The fixed half of a drone's outrunner motor needs a body that ties stator, bearings and arm together. Heights are from the arm's top face, on the motor's axis.

- Arm: four M3 screws from below on a 19 mm circle, reaching up to 5 mm in.
- Stator: 14 mm bore, 15 mm tall, bonded on with its lower face at 8 mm. Its windings hang down to 6 mm.
- Two ball bearings, 5 x 11 x 5 mm, with lower faces at 0.5 and 18.7 mm.
- The shaft pulls the lower bearing upward with 65 N: 45 N of thrust, and about 20 N from the O-ring that preloads both bearings.
- The stator reacts with up to 0.9 N m.
- Three 2.3 mm leads, side by side, drop from the windings to the arm midway between two screws.
- 80,000 a year, open to dust.

Both bearings and the stator must share one axis, so the body is turned from 7075-T6 bar. Its feet are milled afterwards.

A tube of 13.95 mm passes through the stator, with 0.05 mm for the adhesive. At 0.9 N m the bond sees about 0.2 MPa. The bearings press lightly into 10.99 mm seats at either end. The bore between them narrows to 9.6 mm, and that shoulder takes the thrust: 65 N on 22 mm² is 3 MPa, so nothing depends on the press fit. A 16 mm step carries the stator at 8 mm.

The flange is 5 mm thick, which gives the screws their full 5 mm of thread and stays 1 mm below the windings. It is cut to four lobes round the screws. Between lobes the edge comes in to 8.4 mm from the axis, and the leads drop through that bay. The cuts also save mass.

CAD program (CadQuery, mm):

```python
"""Motor base."""

import math
import cadquery as cq


def turned(x, y, angle):
    c, s = math.cos(math.radians(angle)), math.sin(math.radians(angle))
    return x * c - y * s, x * s + y * c


MOTOR_PCD = 19
MOTOR_HOLES = [turned(MOTOR_PCD / 2, 0, 45 + 90 * k) for k in range(4)]
BEARING_OD = 11
BEARING_W = 5
BEARING_SEAT = BEARING_OD - 0.01
BASE_T, LOBE_R, BASE_STEP_D, TUBE_TOP, TUBE_BORE, LOW_BEARING_Z = 5, 3.5, 16, 23.7, 9.6, 0.5
STATOR_BORE = 14
STATOR_Z = 8
TUBE_D = STATOR_BORE - 0.05
LEAD_IN = 0.3
LOBE = [(MOTOR_PCD / 2 + LOBE_R, -LOBE_R), (MOTOR_PCD / 2 + LOBE_R, LOBE_R), (8.4, LOBE_R), (LOBE_R, 8.4)]
BASE_OUTLINE = [turned(x, y, 45 + 90 * k) for k in range(4) for x, y in LOBE]


def from_axis(edge):
    """Distance of an upright edge from the motor axis."""
    return math.hypot(edge.Center().x, edge.Center().y)


# lobed plate, rounded at the lobe ends and between the lobes
base = cq.Workplane("XY").polyline(BASE_OUTLINE).close().extrude(BASE_T)
base = base.edges("|Z").filter(lambda e: from_axis(e) > 10).fillet(3)
base = base.edges("|Z").filter(lambda e: from_axis(e) < 10).fillet(3.3)

# step under the stator, and the tube with its two bearing seats
base = (
    base.faces(">Z").workplane(origin=(0, 0, 0))
    .circle(BASE_STEP_D / 2).extrude(STATOR_Z - BASE_T)
    .faces(">Z").workplane(origin=(0, 0, 0))
    .circle(TUBE_D / 2).extrude(TUBE_TOP - STATOR_Z)
    .faces(">Z").workplane(origin=(0, 0, 0))
    .cboreHole(TUBE_BORE, BEARING_SEAT, BEARING_W)
    .faces("<Z").workplane(origin=(0, 0, 0))
    .circle(BEARING_SEAT / 2).cutBlind(-(LOW_BEARING_Z + BEARING_W))
)

# lead-ins
base = base.faces(">Z").edges().chamfer(LEAD_IN)
base = base.faces("<Z").edges(cq.selectors.RadiusNthSelector(-1)).chamfer(LEAD_IN)

# motor screws
base = base.cut(cq.Workplane("XY").pushPoints(MOTOR_HOLES).circle(1.5).extrude(BASE_T))

result = base
```
